- One half of a robot's elbow: holds the drive's output end and carries the forearm. 600 a year.
- Datum: elbow axis along y; parting plane y = 0; z up the arm, x forward.
- Drive: collar 62 mm across, front shoulder at y = 27.5, from which a nose 47.6 mm across stands out to y = 29; six M3 threads on a 57 mm circle; output 44 mm across, facing out at y = 29.5, where a 46 mm boss of the upper arm meets it. Its body runs on through the parting.
- Mating half: beyond y = 0, with M3 threads at x = −7 and 8, z = −58.5.
- Forearm: grips at y = 10 with 5 mm dowels at x = −9.5 and 10.5, z = −66, and M5 screws below them at z = −79.
- A 4 mm lead runs from the drive down the middle into the forearm.
- Upper arm: leaves a radius of 37.5 up to y = 20, and 34.2 up to y = 31.5. The elbow swings from −126° to 42°.
- Peak torque 52 N m; indoor, visible.

The half combines a round cup, a neck and a flat tang with a cable way between them, so I cast it in A356 and age it to T6. The seats are milled.

The cup takes the drive from the parting side. Its 62 mm bore has a wall of 5 mm up to y = 19 and 2.2 mm beyond, and ends in a 3 mm lip, through which six countersunk M3 screws hold the drive. A 48 mm opening clears the drive's nose by 0.2 mm all round, and the output within it. The outside is 36 mm in radius up to y = 19, then 33.2 mm up to y = 30.5, which keeps at least 1 mm from the upper arm.

The tang is 10 mm thick in this half and 31 mm wide. Its dowels stand 20 mm apart, so 52 N m puts 2.6 kN on each. The drive is screwed to this half alone, so this half bears all of that: 2.6 kN on 5 × 10 mm, or 52 MPa, under a third of the yield of about 165 MPa. The dowel holes are held within 0.015 mm, because they must line up with the forearm's.

The lead runs in a 9 mm wide groove at the parting. Paint covers all but the machined faces.

The part in OpenSCAD (millimetres):

```openscad
// Elbow drive half.

$fn = 192;
eps = 0.1;

STOCK = 0.6;
CLEAR_3 = 3.4;
CLEAR_5 = 5.5;
SUNK = 2.24;  // head of ISO 10642, in diameters

FRONT = -2;
LIP = 3;

// the module
collar = 62;
flange = 44;
hub = flange + 2;
mount = [6, 3, 57];  // screws into the housing: count, thread, circle

// the fork
face = 29.5;
tongue = 19;
cup_y = face + FRONT + LIP;
cup_r = collar / 2 + 2.2;

ELBOW_R = 36;
TANG_DOWELS = [for (x = [-9.5, 10.5]) [x, -66]];
TANG_SCREWS = [for (x = [-9.5, 10.5]) [x, -79]];
TANG_TIES = [for (x = [-7, 8]) [x, -58.5]];  // beside the cable way, where the tang's root is bent least
TANG_HALF = 10;
TANG_DOWEL = 5;

ELBOW_NECK = [[-30, -16], [-21, -44], [-19, -53], [19, -53], [17, -42], [24, -20]];
TANG = [[-15, -48], [-15, -85], [16, -85], [16, -48]];

module block(x, y, z) {
    translate([x[0], y[0], z[0]])
        cube([x[1] - x[0], y[1] - y[0], z[1] - z[0]]);
}

// A cylinder along Y, from y0 to y1.
module rod(d, y0, y1) {
    translate([0, y0, 0])
        rotate([-90, 0, 0])
            cylinder(d = d, h = y1 - y0);
}

// A polygon with rounded corners.
module outline(points, radius) {
    offset(r = -radius) offset(delta = radius)
        offset(r = radius) offset(delta = -radius)
            polygon(points);
}

// An outline in x, z, from y0 to y1.
module slab(points, y0, y1, radius) {
    translate([0, y1, 0])
        rotate([90, 0, 0])
            linear_extrude(y1 - y0)
                outline(points, radius);
}

// A countersunk hole for a screw of d, from its head at y = 0 down along -Y.
module sunk(d, clear, depth) {
    rim = SUNK * d / 2;
    rotate([-90, 0, 0])
        rotate_extrude()
            polygon([
                [0, -depth], [clear / 2, -depth], [clear / 2, clear / 2 - rim],
                [rim + eps, eps], [0, eps]
            ]);
}

module elbow_skin() {
    slab(ELBOW_NECK, 0, tongue - 0.5, 3);
    rod(2 * ELBOW_R, 0, tongue);
    slab(TANG, 0, TANG_HALF + STOCK, 3);
    // The part of a tongue that holds one end of its module.
    rod(2 * cup_r, 0, cup_y);
}

module elbow_rooms() {
    block([-4, 5], [-5, 6], [-90, -20]);
    block([-12, 11], [-5, tongue - 3], [-49, -20]);
}

// Seat and screw holes for the housing of the module.
module lip_cuts() {
    rod(collar, -1, face + FRONT);
    rod(hub + 2, face + FRONT - 1, cup_y + 1);
    for (k = [0 : mount[0] - 1])
        rotate([0, 360 * k / mount[0], 0])
            translate([0, cup_y, -mount[2] / 2])
                sunk(mount[1], CLEAR_3, LIP + 0.6);
}

// Two sunk screws tie the halves together; the forearm's dowels and screws go right through the tang.
module tang_cuts() {
    block([TANG[0][0] - 1, TANG[3][0] + 1], [TANG_HALF, TANG_HALF + 1], [-87.5, -53.5]);
    for (p = TANG_SCREWS)
        translate([p[0], 0, p[1]])
            rod(CLEAR_5, -1, TANG_HALF + 1.5);
    for (p = TANG_DOWELS)
        translate([p[0], 0, p[1]])
            rod(TANG_DOWEL, -1, TANG_HALF + 1.5);
    for (p = TANG_TIES)
        translate([p[0], TANG_HALF, p[1]])
            sunk(3, CLEAR_3, TANG_HALF + 1.5);
}

difference() {
    elbow_skin();
    elbow_rooms();
    lip_cuts();
    tang_cuts();
}
```
